A dresser's drawer has to stop before it falls out. On its back, a wooden button 20 mm wide stands upright at the middle; this piece is what the button runs into. It sits behind a fixed rail 20 thick, and the button must meet it 40 mm behind the rail's rear face. Heights are measured down from the underside of a serving board that slides above: the rail spans 0 to 18, the button's tip passes at 3, and the drawer's top edge at 19.5. Stops under the serving board come forward to the same rail, from 43 mm out on each side of the middle. Drawer and contents weigh 7 kg and are pulled by hand, now and then with a jerk. Yearly need: 150.

The button pushes the stop straight toward the rail, so a plain block works in compression and its screws only keep it in place. I cut it from planed mahogany strip: 76 long, 16 high and 40 deep, which puts its rear face where the button must stop.

At 16 high it sits 1 mm below the serving board and 2.5 above the drawer. The button overlaps it by 14 mm over its 20 mm width, so 280 mm² share the blow. The length leaves 5 mm to the board's stops on each side, and the button still meets it if the drawer runs off centre.

Two countersunk holes, 24 apart, pass through the full depth for 4 mm screws into the rail. They are drilled in a jig, and the piece is varnished.

The part in FreeCAD (millimetres):

```python
"""Drawer stop. z runs back from the rail's rear face; y = 0 is at mid-height, 9 below the serving board's underside."""

import FreeCAD as App
import Part
from FreeCAD import Vector

CLEAR_4 = 4.5
SINK_4 = 8
STRIP_W, STRIP_T = 40, 16  # stock of the stops of board and drawer
DRAWER_STOP_L, DRAWER_STOP_PITCH = 76, 24  # behind the head rail, between the board's stops
SIDES = (-1, 1)
length = DRAWER_STOP_L
width = STRIP_T
thickness = STRIP_W
screws = [s * DRAWER_STOP_PITCH / 2 for s in SIDES]

piece = Part.makeBox(length, width, thickness, Vector(-length / 2, -width / 2, 0))
for x in screws:
    hole = Part.makeCylinder(CLEAR_4 / 2, thickness, Vector(x, 0, 0))
    # 90 degree countersink: as deep as its radius
    sink = Part.makeCone(0, SINK_4 / 2, SINK_4 / 2, Vector(x, 0, thickness - SINK_4 / 2))
    piece = piece.cut(hole).cut(sink)

result = piece
Part.show(result)
```
